- Raises the wall of a ball robot's hopper, so that it takes at least 80 more table tennis balls, 40 mm across. The player should see how many are left.
- It stands on the funnel's flat rim. Datum: the rim's centre, on its upper face.
- Rim outline: (x/104)² + |y/147|^3.7 = 1, in mm. The funnel's mouth inside it is about 187 x 270 mm.
- Four studs, 6 mm across and 6 mm high, rise from the rim at (±99, 0) and (0, ±142). Their distances from the centre vary by a few tenths of a millimetre.
- It must lift off by hand for packing, without tools.
- The robot leans back by up to 8° and swings slowly. The balls weigh about 2.2 N.
- Height available: 130 mm. Width and depth at the top: 240 x 330 mm.
- 4,000 a year.

Seeing the balls calls for a clear plastic, and SAN is clear, stiff and cheaper than polycarbonate. The load is only a few newtons, so toughness matters less.

80 balls need 80 x 33.5 ml / 0.55 = 4.9 litres. A wall 98.5 mm high that follows the rim gives about 5.4. It is 2.2 mm thick and leans outward by some 2.7°, which frees it from the core. The top 8 mm step out into a wider band that stiffens the open edge, and there it measures 226 x 312 mm.

At the foot a ledge turns inward, 11 mm from the rim's edge, and ends within about 2 mm of the funnel's mouth, so balls don't catch. The studs pass through four slots in it. Each slot points at the centre, with 0.25 mm of play across and 0.7 mm along, to keep the wall centred whatever the two mouldings shrink. The slots are cut 2.5 mm up from the underside, which clears the full 0.7 mm. Cut only through the 2.2 mm ledge, they would leave the rounding inside the foot overhanging each outer end by 0.5 mm and the stud only 0.26 mm of play outward, so studs that stand a few tenths too far out could jam. Gravity holds it, and it lifts straight off.

CAD program (CadQuery, mm):

```python
"""Extension. The rim's centre, on its upper face, lies at (0, 5, 404.5) here."""

import math
import cadquery as cq


def mirrored(*places):
    return [(side * x, y) for x, y in places for side in (-1, 1)]


RIM, RIM_Z = (104, -142, 152, 3.7), (402, 404.5)
STUD_D = 6
STUD_INSET = 5
STUD_PLAY = (0.25, 0.7)
STUDS = mirrored((RIM[0] - STUD_INSET, (RIM[1] + RIM[2]) / 2)) + [(0, RIM[1] + STUD_INSET), (0, RIM[2] - STUD_INSET)]
EXTENSION_TOP, EXTENSION_GROWTH, EXTENSION_BAND, EXTENSION_LEDGE, CLEAR_WALL = 503, (3.5, 7.5), 8, 11, 2.2


def oblong(z, half, front, rear, full, grow=0):
    """The hopper's outline at height z: round ends."""
    count, long = 32, (rear - front) / 2 + grow
    turns = [2 * math.pi * k / count for k in range(count)]
    radii = []
    for t in turns:
        low, high = 0, 1.5
        for _ in range(30):
            r = (low + high) / 2
            low, high = (r, high) if (r * math.cos(t)) ** 2 + abs(r * math.sin(t)) ** full < 1 else (low, r)
        radii.append(r)
    points = [cq.Vector((half + grow) * r * math.cos(t), (front + rear) / 2 + long * r * math.sin(t), z) for r, t in zip(radii, turns)]
    return cq.Wire.assembleEdges([cq.Edge.makeSpline(points, periodic=True, parameters=list(range(count + 1)))])


def extension_hull(by):
    """The clear wall's body, moved in by `by`: a rounded foot, a leaning side and a wider band at the top."""
    low, high = EXTENSION_GROWTH
    z, band = RIM_Z[1] + by, EXTENSION_TOP - EXTENSION_BAND + by / 2
    foot = [(z + 4 - 4 * math.cos(a), low - 4 + 4 * math.sin(a) - by * (0.6 + 0.4 * math.sin(a))) for a in map(math.radians, (0, 35, 65, 88))]
    rows = [*foot, (band - 1.5, high - by), (band, high + 1.2 - by), (EXTENSION_TOP + by, high + 1.5 - by)]
    return cq.Solid.makeLoft([oblong(z, *RIM, grow) for z, grow in rows], True)


opening = cq.Solid.extrudeLinear(oblong(RIM_Z[1] - 1, *RIM, -EXTENSION_LEDGE), [], cq.Vector(0, 0, CLEAR_WALL + 2))
extension = cq.Workplane(obj=extension_hull(0)).cut(cq.Workplane(obj=extension_hull(CLEAR_WALL))).cut(cq.Workplane(obj=opening))

across, along = STUD_PLAY
for at in STUDS:  # slots that point at the middle take up the two mouldings' shrinkage
    extension = extension.cut(
        cq.Workplane("XY", origin=(*at, RIM_Z[1]))
        .slot2D(STUD_D + 2 * along, STUD_D + 2 * across, 0 if at[0] else 90)
        .extrude(CLEAR_WALL + 0.3)  # clears the rounding inside the foot too
    )

result = extension
```
